At the undriven end of a ball screw slide, a plate closes the bed, holds the screw's second bearing and stops the table. Taking the bed's underside and centre line as datum, the bed's end face is 150 wide and 21 high, with M6 threads 17 deep at (±15, 7.5) and (±45, 14.5) and two 5 mm pins, 6 proud, at (±59.5, 5.5); the bearing is 26 across and 8 wide, centred at height 45 and flush with the inner face, the screw's end reaches 11 mm past that face, and the screw is held lengthwise at its other end and grows when warm. The table's edge, from 65 to 77 high, can strike with 3.8 kN when a motor stalls, loads on the table may overhang this end, the slide must stand on its bed alone, and 300 are needed a year for dry indoor use.

The plate must stop the table without blocking what overhangs it. At 74 high it covers 9 mm of the table's edge and stays 3 below its top.

It is milled from 6061-T6, 12 thick, which hides the 11 mm screw end. In a stall the weakest section runs through the upper screws: 3,800 × 55 / ((150 − 22) × 12² / 6) = 68 MPa, well below the alloy's yield of about 240.

The 26 mm bore goes right through with no shoulder, so the outer ring can slide as the screw grows.

One pin enters a round 5.02 hole. The other enters a 7 mm slot that only stops rotation, so small errors in pin spacing don't jam the plate. Counterbores 6.5 deep sink the M6 heads. The lower edge sits 0.5 above the bed's underside, so the plate never touches the bench.

The model, in CadQuery:

```python
"""Far plate."""

import math
import cadquery as cq

EDGE = 0.5  # broken edges and lead-in chamfers
CLEAR = {3: 3.4, 5: 5.5, 6: 6.6}  # ISO 273 medium
SINK = {5: (10, 5.5), 6: (11, 6.5)}  # counterbores for cap screws: diameter, depth
DRILL_POINT = 140
BASE_W = 150
SEAT_Z = 20
PORTS = [(side * y, z) for side in (-1, 1) for y, z in ((15, 7.5), (45, 14.5))]  # M6, in two rows against the carriage's push
DOWEL_FIT, DOWEL_ROOM = 5.02, 7  # F7, in the piece that goes over them
DOWEL_SLOT_L = 7  # an end plate's second hole only keeps it from turning
DOWEL_DRILL, REAM_RUN_OUT = 4.8, 0.5
END_DOWELS = [(side * 59.5, 5.5) for side in (-1, 1)]
AXIS_H = 25  # screw above SEAT_Z, the height of the seats milled in the bed for the table's rails
AXIS_Z = SEAT_Z + AXIS_H
PLATE_T = 12
PLATE_LOW = 0.5  # above the base's underside, so that the slide stands on its base
FAR_PLATE_H, FAR_PLATE_R = 74, 1
FAR_BEARING = (10, 26, 8)  # 6000


def blind_hole(d, depth, core, drilled):
    """What a drill, and the tap or reamer after it, take away below z = 0."""
    point = core / 2 / math.tan(math.radians(DRILL_POINT / 2))
    return (
        cq.Workplane("XZ")
        .polyline([(0, 0), (0, -drilled - point), (core / 2, -drilled), (core / 2, -depth), (d / 2, -depth), (d / 2, 0)])
        .close()
        .revolve(360, (0, 0), (0, 1))
    )


def dowel_hole(d, depth):
    return blind_hole(d, depth, DOWEL_DRILL, depth + REAM_RUN_OUT)


def end_plate(height, corner):
    """The plate without its bearing bore. The face against the bed lies on x = 0."""
    dowel = dowel_hole(DOWEL_FIT, DOWEL_ROOM).rotate((0, 0, 0), (0, 1, 0), -90)
    return (
        cq.Workplane("XY", origin=(0, 0, PLATE_LOW))
        .box(PLATE_T, BASE_W, height - PLATE_LOW, centered=(False, True, False))
        .edges("|X and >Z")
        .fillet(corner)
        .faces("<X or >X")
        .edges()
        .chamfer(EDGE)
        .copyWorkplane(cq.Workplane("YZ", origin=(PLATE_T, 0, 0)))
        .pushPoints(PORTS)
        .cboreHole(CLEAR[6], *SINK[6])
        .cut(dowel.translate((0, *END_DOWELS[0])))
        .copyWorkplane(cq.Workplane("YZ"))
        .pushPoints([END_DOWELS[1]])
        .slot2D(DOWEL_SLOT_L, DOWEL_FIT)
        .cutBlind(DOWEL_ROOM)
        # mouths of the dowel hole and the slot
        .faces("<X")
        .edges()
        .filter(lambda e: abs(abs(e.Center().y) - END_DOWELS[1][0]) < DOWEL_SLOT_L)
        .chamfer(EDGE)
    )


plate = (
    end_plate(FAR_PLATE_H, FAR_PLATE_R)
    .copyWorkplane(cq.Workplane("YZ", origin=(PLATE_T, 0, 0)))
    .pushPoints([(0, AXIS_Z)])
    .hole(FAR_BEARING[1])  # H7, right through: the bearing floats
    .edges(cq.selectors.RadiusNthSelector(-1))
    .chamfer(EDGE)
)

result = plate
```
